- Brings belt drive into the strain-wave reducer that bends a robot's wrist.
- Datum: the reducer's input end face, positive outward.
- Reducer input sleeve: 14 mm bore with a keyway 4 mm wide and 2.2 mm deep, from −50 to 0. Its wave generator must not be tilted by the belt.
- Bearing places, each for a 12 × 28 × 8 mm ball bearing: −59 to −51 inside the reducer's output, and 2 to 10 in the cover.
- Pulley: 12 mm bore, keyway 4 mm wide and 2.2 mm deep to order, from 11 to 39; the belt's middle is at 29.
- Peak torque 8.4 N·m, peak belt pull 600 N, about 3,300 rpm.
- Greased inside the reducer.
- One per robot, 100 robots a year.

The belt pulls on an overhang, and the wave generator must feel none of it. So the shaft runs right through the reducer and has a bearing on each side of the generator.

That makes it 98 mm long in three steps: 12.01 mm for the inner bearing, 14.01 mm through the sleeve, and 12.01 mm again for the outer bearing and the pulley. Both shoulders locate a bearing.

The worst bending is at the outer bearing's middle, 23 mm from the belt: 600 × 23 = 13.8 N·m, or about 81 MPa on 12 mm. The torque adds 25 MPa of shear. C45 takes that without hardening, as nothing rolls or rubs on the shaft itself.

It is turned from both ends, then two keyseats for 4 × 4 × 12 mm keys are milled 2 mm deep. The sleeve is also bonded on, so its key cannot work loose as the drive reverses. Blackening keeps the seats to size.

CAD program (OpenSCAD, mm):

```openscad
// A5 stub shaft. It has a bearing on each side of the wave generator, which so feels nothing of the belt's pull.

$fn = 96;

WRIST_GEAR_LENGTH = 60;
WRIST_GEAR_BORE = 14;
PULLEY_L = 28;
KEY = 4;  // the keys' width and height; half the height is sunk in the shaft, so the hubs' keyways are 2.2 deep
KEY_L = 12;  // the keys' length
TIGHT = 0.01;
INPUT_COVER_T = 10;
END_D = 12;
EDGE = 0.4;

// each key's shaft diameter and the height of its middle
STUB_KEYS = [[WRIST_GEAR_BORE, -15], [END_D, INPUT_COVER_T + PULLEY_L - 7]];

// The shaft's (radius, height) profile, with a chamfer on each square outside corner.
module profile() {
    r_end = (END_D + TIGHT) / 2;
    r_mid = (WRIST_GEAR_BORE + TIGHT) / 2;
    bottom = 1 - WRIST_GEAR_LENGTH;
    lower = 9 - WRIST_GEAR_LENGTH;
    upper = INPUT_COVER_T - 8;
    top = INPUT_COVER_T + 1 + PULLEY_L;
    shoulder_edge = min(EDGE, (r_mid - r_end) / 3);

    polygon([
        [0, bottom],
        [r_end - EDGE, bottom],
        [r_end, bottom + EDGE],
        [r_end, lower],
        [r_mid - shoulder_edge, lower],
        [r_mid, lower + shoulder_edge],
        [r_mid, upper - shoulder_edge],
        [r_mid - shoulder_edge, upper],
        [r_end, upper],
        [r_end, top - EDGE],
        [r_end - EDGE, top],
        [0, top]
    ]);
}

module keyseat(d, z, width = KEY, length = KEY_L) {
    translate([d / 2 - width / 2, 0, z])
        rotate([90, 0, 90])
            linear_extrude(10)
                hull()
                    for (side = [-1, 1])
                        translate([0, side * (length - width) / 2])
                            circle(d = width);
}

difference() {
    rotate_extrude() profile();
    for (seat = STUB_KEYS)
        keyseat(seat[0], seat[1]);
}
```
